- Where it works: between a motor's flat side and the metal hood over its power cable. It keeps water out of the hood, the cable entry and the window behind.
- Datum: the point on the flat side under the hood's middle, x along the motor, z outward.
- Hood: 21 mm wide, starts at x = -10.5; its edge is held 1.55 mm above the flat side. Its metal feet begin at x = 5.1 and must stay free of rubber.
- Cable: 7 mm, along x at z = 5.6. It enters through the hood's front wall, 3.6 mm thick, by an arch of 4.5 mm radius that widens to 4.9 mm each side at the hood's edge.
- Window: 7.5 mm hole at x = -0.4 through a 2.5 mm aluminium wall. Four cores, about 4 mm as a bundle, pass it.
- IP55, up to 90 C. 20,000 a year.

Three places need sealing or padding within 21 mm, so one NBR moulding of 50 Shore A serves them all and leaves no joints between separate seals.

The pad is 2.0 mm thick and closes to 1.55 mm, a squeeze of 22%. It ends at x = 4.8, so the hood's feet stand on bare metal.

At the front the rubber is moulded 0.2 mm larger than the arch all round, and its hole is 6.6 mm for the 7 mm cable. The 1.4 mm of rubber there is pressed to 1.0 mm. At 29% that is the tightest spot, and it makes assembly stiff. The hole lies across the moulding, so the tool needs a side pin.

A sleeve with a 0.8 mm wall runs 2.5 mm down through the window. It keeps the cores off the metal edge and leaves them a 5.9 mm bore.

The model, in FreeCAD:

```python
"""Hood seal. Gasket and cable grommet in one, 50 Shore A, drawn as moulded"""

import FreeCAD as App
import Part
from FreeCAD import Vector

SIDE = 60
BORE_D = 55
WINDOW_Z, WINDOW_D, SLEEVE_T = 81.1, 7.5, 0.8
HOOD_Z = 81.5
HOOD_W = 21
HOOD_GAP = 1.55
HOOD_SEAL_T = 2
HOOD_SEAL_END = 4.8
HOOD_FRONT = 3.6
POWER_D = 7
LEAD_H = 5.6
ARCH_R = 4.5
SEAL_SQUEEZE = 0.2


def hood_arch(r):
    """The opening for the cable in the hood's front, or the rubber that fills it."""
    x = -HOOD_W / 2
    right, left = Vector(x, r, LEAD_H), Vector(x, -r, LEAD_H)
    sides = Part.makePolygon([right, Vector(x, r + 0.4, HOOD_GAP), Vector(x, -r - 0.4, HOOD_GAP), left])
    top = Part.Arc(left, Vector(x, 0, LEAD_H + r), right).toShape()
    return Part.Face(Part.Wire(sides.Edges + [top]))


seal = Part.makeBox(HOOD_W / 2 + HOOD_SEAL_END, HOOD_W, HOOD_SEAL_T, Vector(-HOOD_W / 2, -HOOD_W / 2, 0))
front = hood_arch(ARCH_R + SEAL_SQUEEZE).extrude(Vector(HOOD_FRONT, 0, 0))

# sleeve that lines the frame's window
sleeve_x = WINDOW_Z - HOOD_Z
sleeve_h = (SIDE - BORE_D) / 2
sleeve = Part.makeCylinder(WINDOW_D / 2, sleeve_h, Vector(sleeve_x, 0, -sleeve_h))
seal = seal.multiFuse([front, sleeve]).removeSplitter()

window = Part.makeCylinder(WINDOW_D / 2 - SLEEVE_T, SIDE, Vector(sleeve_x, 0, -SIDE / 2))
cable = Part.makeCylinder(POWER_D / 2 - SEAL_SQUEEZE, HOOD_W, Vector(-HOOD_W, 0, LEAD_H), Vector(1, 0, 0))
seal = seal.cut(window).cut(cable)

result = seal
Part.show(result)
```
